The last reduction gear before a servo's output carries the highest tooth load of the free-running gears. Heights in mm from its resting face, the top of another gear on the same pin.
- Pin: fixed, hardened steel, Ø1.
- Driven at 3.33 : 1 by an acetal pinion: 9 teeth, module 0.3, shift +0.7, tip Ø3.62, heights −0.4 to 1.9.
- Drives an acetal wheel at 3.125 : 1: 25 teeth, module 0.35, tip Ø9.64, heights 2.1 to 5.7.
- Both on one axis, 6.0 away; 20° pressure angle.
- Ceiling at height 6.0. Above 3.1 the room round the pin narrows to 4.1; below, it is 10 wide.
- Stall torque 42 mN m at 4.8 V, 53 at 6 V; 260 rpm, reversing.
- Greased, damp air possible; 200,000 a year.

A 3.125 : 1 ratio into 25 teeth leaves just eight teeth to carry 53 mN m. The gear is therefore moulded in PA6 with 30% glass. At 4.8 V stall the pinion's teeth are estimated at 59 MPa, and at 6 V stall at 74 MPa, against about 100 MPa for the moist material; this is still to be tested.

The pinion is 3.76 mm over the tips, which passes the narrow room with about 0.2 mm a side. It runs up to 5.8 mm, so it covers its mate's 3.6 mm face, but for 0.1 mm at the chamfered tooth tips, and leaves 0.2 mm of end play under the ceiling.

The 30-tooth wheel is 1.7 mm thick. A ring 0.55 mm deep is cored out of its top between pinion and rim, which keeps the section more even for moulding. The web is still 1 mm thick over the three gate wells.

The bore is 1.04 mm, with 0.59 mm of wall under the pinion's roots.

The part in CadQuery (millimetres):

```python
"""Third gear."""

from math import acos, cos, pi, radians, sin, tan
import cadquery as cq


class Stage:
    def __init__(self, module, pinion, wheel, centres, face, shift, pinion_d, wheel_d, backlash, clearance=0.2):
        self.module, self.pinion, self.wheel = module, pinion, wheel
        self.centres, self.face, self.shift = centres, face, shift
        self.pinion_d, self.wheel_d = pinion_d, wheel_d
        self.backlash, self.clearance = backlash, clearance  # the clearance in modules


GEAR_SEAM = 16
INSIDE_R = 0.25
LEAD_IN, SMALL_CHAMFER = 0.3, 0.2
PRESSURE_ANGLE = 20
STAGE_1 = Stage(0.2, 9, 47, 5.6, 0.8, 0.6, 2.4, 9.62, 0.06, clearance=0.35)  # with room for its two PA6 gears to swell in damp air
STAGE_2 = Stage(0.25, 10, 38, 6, 1.1, 0.65, 3.26, 9.72, 0.03)
STAGE_3 = Stage(0.3, 9, 30, STAGE_2.centres, 1.7, 0.7, 3.62, 9.58, 0.02)
STAGE_4 = Stage(0.35, 8, 25, STAGE_2.centres, 3.6, 0.4, 3.76, 9.64, 0.01)
WEB = 1.0
RIM = 0.8
GATES, GATE_CIRCLE_D, GATE_WELL_D, GATE_WELL_DEPTH = 3, 6.7, 1.0, 0.15  # wells that keep the gate scars below a wheel's underside
RUNNING_PLAY = 0.04
END_PLAY, WHEEL_GAP = 0.2, 0.4
FIRST_Z = GEAR_SEAM + END_PLAY
SECOND_Z = FIRST_Z + STAGE_1.face + WHEEL_GAP
THIRD_Z = SECOND_Z + STAGE_2.face + WHEEL_GAP
PIN_D = 1
BRIDGE_Z = 24.9


def involute(angle):
    return tan(angle) - angle


def base_radius(stage, teeth):
    return stage.module * teeth / 2 * cos(radians(PRESSURE_ANGLE))


def root_radius(stage, mate_d):
    return stage.centres - mate_d / 2 - stage.clearance * stage.module


def pinion_spread(stage):
    """Half the angle that a pinion's tooth covers on its base circle."""
    angle = radians(PRESSURE_ANGLE)
    return (pi / 2 + 2 * stage.shift * tan(angle)) / stage.pinion + involute(angle)


def wheel_spread(stage):
    """The same for the wheel: what the pinion's teeth and the backlash leave at the working centres."""
    teeth = stage.pinion + stage.wheel
    working = acos(base_radius(stage, teeth) / stage.centres)
    return (pi + teeth * (involute(working) - stage.backlash / (2 * stage.centres)) - stage.pinion * pinion_spread(stage)) / stage.wheel


def gear_outline(teeth, base_r, spread, tip_r, root_r):
    """Involute teeth; each root is one arc, tangent to both flanks. One tooth points along +X."""
    step = 2 * pi / teeth

    def roll(r):
        return acos(min(base_r / r, 1))

    def half(r):
        return spread - involute(roll(r))

    def bottom(r):
        """How deep the arc reaches that leaves the flanks at radius r."""
        gap = step / 2 - half(r)
        return r * (cos(gap) - sin(gap) * tan(pi / 4 - (gap + roll(r)) / 2))

    def at(r, a):
        return (r * cos(a), r * sin(a))

    foot_r, above = root_r, tip_r
    while above - foot_r > 1e-7:
        middle = (foot_r + above) / 2
        foot_r, above = (middle, above) if bottom(middle) < root_r else (foot_r, middle)
    flank = [foot_r + (tip_r - foot_r) * (k / 6) ** 1.5 for k in range(7)]
    gear = cq.Workplane("XY").moveTo(*at(foot_r, -half(foot_r)))
    for k in range(teeth):
        a = k * step
        gear = (
            gear.spline([at(r, a - half(r)) for r in flank[1:]], includeCurrent=True)
            .threePointArc(at(tip_r, a), at(tip_r, a + half(tip_r)))
            .spline([at(r, a + half(r)) for r in flank[-2::-1]], includeCurrent=True)
            .threePointArc(at(root_r, a + step / 2), at(foot_r, a + step - half(foot_r)))
        )
    return gear.close()


def pinion_outline(stage):
    return gear_outline(stage.pinion, base_radius(stage, stage.pinion), pinion_spread(stage), stage.pinion_d / 2, root_radius(stage, stage.wheel_d))


def wheel_outline(stage):
    return gear_outline(stage.wheel, base_radius(stage, stage.wheel), wheel_spread(stage), stage.wheel_d / 2, root_radius(stage, stage.pinion_d))


def gate_wells():
    """The dimples in a wheel's underside in which its gates tear off."""
    well = cq.Solid.makeCone(GATE_WELL_D / 2, GATE_WELL_D / 2 - GATE_WELL_DEPTH, GATE_WELL_DEPTH)
    return (
        cq.Workplane("XY")
        .polarArray(GATE_CIRCLE_D / 2, 0, 360, GATES)
        .eachpoint(lambda loc: well.moved(loc))
        .combine()
    )


def end_chamfer(r, z, size):
    """The ring that chamfers the top end, at z, of teeth that reach radius r."""
    return (
        cq.Workplane("XZ")
        .polyline([(r - 2 * size, z + size), (r + size, z - 2 * size), (r + size, z + size)])
        .close()
        .revolve(360, (0, 0, 0), (0, 1, 0))
    )


def web_recess(hub_r, rim_r, low, high):
    """The ring, with rounded corners, that is cored out between a wheel's hub and its rim."""
    profile = (
        cq.Sketch()
        .polygon([(hub_r, low), (rim_r, low), (rim_r, high), (hub_r, high), (hub_r, low)])
        .vertices()
        .fillet(INSIDE_R)
        .reset()
    )
    return cq.Workplane("XZ").placeSketch(profile).revolve(360, (0, 0, 0), (0, 1, 0))


driven = STAGE_3
driving = STAGE_4
height = BRIDGE_Z - END_PLAY - THIRD_Z
shaft_d = PIN_D
mouth = LEAD_IN

face, bore = driven.face, shaft_d + RUNNING_PLAY
gear = wheel_outline(driven).extrude(face)
if face > WEB + INSIDE_R:
    gear = gear.cut(web_recess(driving.pinion_d / 2 + SMALL_CHAMFER, root_radius(driven, driven.pinion_d) - RIM, WEB + GATE_WELL_DEPTH, face + WEB))
gear = (
    gear.cut(gate_wells())
    .union(pinion_outline(driving).extrude(height - face).translate((0, 0, face)))
    .cut(end_chamfer(driving.pinion_d / 2, height, SMALL_CHAMFER))
    .cut(cq.Workplane("XY").circle(bore / 2).extrude(height))
    .cut(cq.Workplane(obj=cq.Solid.makeCone(bore / 2 + mouth, bore / 2, mouth)))
)

result = gear
```
